On each 400 V bushing of our transformer, a nut draws the copper stem up and so clamps the porcelain to the cover. The stem is 30 mm in diameter and plain where it passes the seal; its M30 x 2 thread begins only 92 mm above the cover. The metal cap that the nut has to press on ends at 76, with a flat top 56 across. Design the piece that carries the load from the nut, seated at 102, to that cap.

The nut is 46 across flats and about 53 across corners. The stem carries 909 A at 50 Hz continuously, and 16.5 kA for 2 s in a short circuit. Stems stand 157 mm apart and bare metal must keep 90 mm of air between them, so stay within 67 mm across. It lives outdoors, in air at -25 to 40 °C, above oil that reaches 100 °C. Quantity: 2,000 a year.

A plain thick ring fills the 26 mm between cap and nut, and puts the nut 10 mm above the start of the thread. With the nut straight on the cap, at 76, it would meet plain stem.

The ring is brass, because a closed ring of iron round 909 A would heat up. It is turned from thick-walled tube in one chucking, which keeps both end faces square to the bore, so the nut pulls straight.

The outside is 57 mm. After the 1 mm chamfers each end face is still 55 across, enough to carry the nut out to its corners. Neighbouring rings then stand 157 - 57 = 100 mm apart. The 30.5 bore slides over the stem with 0.25 mm a side.

The model, in CadQuery:

```python
"""LV spacer."""

import cadquery as cq

STEM_PLAY = 0.5
LV_STEM_D = 30
LV_CAP_TOP = 76
LV_SPACER_D, LV_SPACER_BEVEL, LV_NUT_Z = 57, 1, 102

result = (
    cq.Workplane("XY", origin=(0, 0, LV_CAP_TOP))
    .circle(LV_SPACER_D / 2)
    .extrude(LV_NUT_Z - LV_CAP_TOP)
    .faces("<Z or >Z")
    .edges()
    .chamfer(LV_SPACER_BEVEL)
    .cut(
        cq.Workplane("XY", origin=(0, 0, LV_CAP_TOP))
        .circle((LV_STEM_D + STEM_PLAY) / 2)
        .extrude(LV_NUT_Z - LV_CAP_TOP)
    )
)
```
